Design the piece that carries an ultrasonic module on the panning head of a small robot car. It sits on a servo horn with an M2 screw on the turning axis and one 12 mm to each side. The module looks forward. Its board is 45 x 20 mm, with two cans on the front, 16 mm in diameter, 12 long and 26 apart. A crystal, 10.4 x 3.8 and 3.3 high, stands between them, 7 mm above their centre line. Four pins leave the board's lower edge, pointing back and down at 45 degrees, with a 14 mm plug. The module weighs about 8 g, swings 90 degrees each way and suffers knocks. Staff must be able to change it without tools. The yearly number is 4,000.

Changing the module without tools means that the cans themselves should be gripped. The bracket is cut flat by laser from 2.5 mm clear acrylic and bent once, hot, to an inner radius of 2.5 mm. That needs only a simple form.

The upright has two eyes of 16.4 mm, each with three flats set on a 15.8 mm circle, slightly under the can. A closed acrylic ring would be loose or crack, so a 2 mm slit joins the eyes and lets the strip above them spring. The grip should be about 12 N, an estimate to be tested. Pushed home, the module stops with its crystal against the bracket between the eyes.

The eyes' centres are 22.5 mm above the horn, so the board's edge stays 10 mm above the foot. The foot ends 7 mm behind the axis, short of where the sloping plug's leads come down. Its three 2.4 mm holes lie just far enough from the bend for a 4 mm screw head to sit flat.

The part in CadQuery (millimetres):

```python
"""Sonar bracket."""

import math

import cadquery as cq

M2_CLEAR = 2.4
HORN_SCREW_Y = 12
BRACKET_T, BRACKET_W, BRACKET_BEND, BRACKET_FRONT, FOOT_BACK = 2.5, 47, 2.5, -7, 7
EYE_Z, EYE_PITCH, EYE_DIP = 22.5, 26, 5.5
EYE_R = (BRACKET_W - EYE_PITCH) / 2
SONAR_CAN_D = 16
EYE_D, EYE_GRIP, EYE_LANDS, SLIT_Z, SLIT_W = SONAR_CAN_D + 0.4, SONAR_CAN_D - 0.2, (90, 225, 315), 2, 2


def bracket_face():
    """The upright of the ultrasonic bracket, from the end of its bend: two sprung eyes with a dip between them."""
    rise = EYE_Z - BRACKET_BEND - BRACKET_T
    eyes = [(-EYE_PITCH / 2, 0), (EYE_PITCH / 2, 0)]
    plane = cq.Workplane("YZ", origin=(BRACKET_FRONT, 0, EYE_Z))

    eye = cq.Workplane("YZ").circle(EYE_D / 2).extrude(BRACKET_T)
    for turn in EYE_LANDS:
        land = (
            cq.Workplane("YZ")
            .transformed(rotate=(0, 0, turn))
            .center(EYE_GRIP / 2 + 0.5, 0)
            .rect(1, EYE_D)
            .extrude(BRACKET_T)
        )
        eye = eye.cut(land)

    face = (
        plane.center(0, -rise / 2).rect(BRACKET_W, rise).extrude(BRACKET_T)
        .union(plane.pushPoints(eyes).circle(EYE_R).extrude(BRACKET_T))
        .union(plane.rect(EYE_PITCH, 2 * EYE_DIP).extrude(BRACKET_T))
        .edges("|X")
        .filter(lambda e: abs(e.Center().z - EYE_Z - EYE_DIP) < 0.01)
        .fillet(3)
    )
    for y, _ in eyes:
        face = face.cut(eye.translate((BRACKET_FRONT, y, EYE_Z)))
    slit = cq.Workplane("YZ", origin=(BRACKET_FRONT, 0, EYE_Z + SLIT_Z)).rect(EYE_PITCH, SLIT_W).extrude(BRACKET_T)
    return face.cut(slit)


outer = BRACKET_BEND + BRACKET_T
bend_x = BRACKET_FRONT + outer
diagonal = math.sqrt(0.5)

# Foot and bend
bracket = (
    cq.Workplane("XZ")
    .moveTo(FOOT_BACK, 0)
    .lineTo(bend_x, 0)
    .threePointArc((bend_x - outer * diagonal, outer - outer * diagonal), (BRACKET_FRONT, outer))
    .lineTo(BRACKET_FRONT + BRACKET_T, outer)
    .threePointArc(
        (bend_x - BRACKET_BEND * diagonal, outer - BRACKET_BEND * diagonal),
        (bend_x, BRACKET_T),
    )
    .lineTo(FOOT_BACK, BRACKET_T)
    .close()
    .extrude(BRACKET_W / 2, both=True)
    .edges("|Z and >X")
    .fillet(1)
)
bracket = bracket.union(bracket_face())

# Horn screws
screws = (
    cq.Workplane("XY")
    .pushPoints([(0, k * HORN_SCREW_Y) for k in (-1, 0, 1)])
    .circle(M2_CLEAR / 2)
    .extrude(BRACKET_T)
)
result = bracket.cut(screws)
```
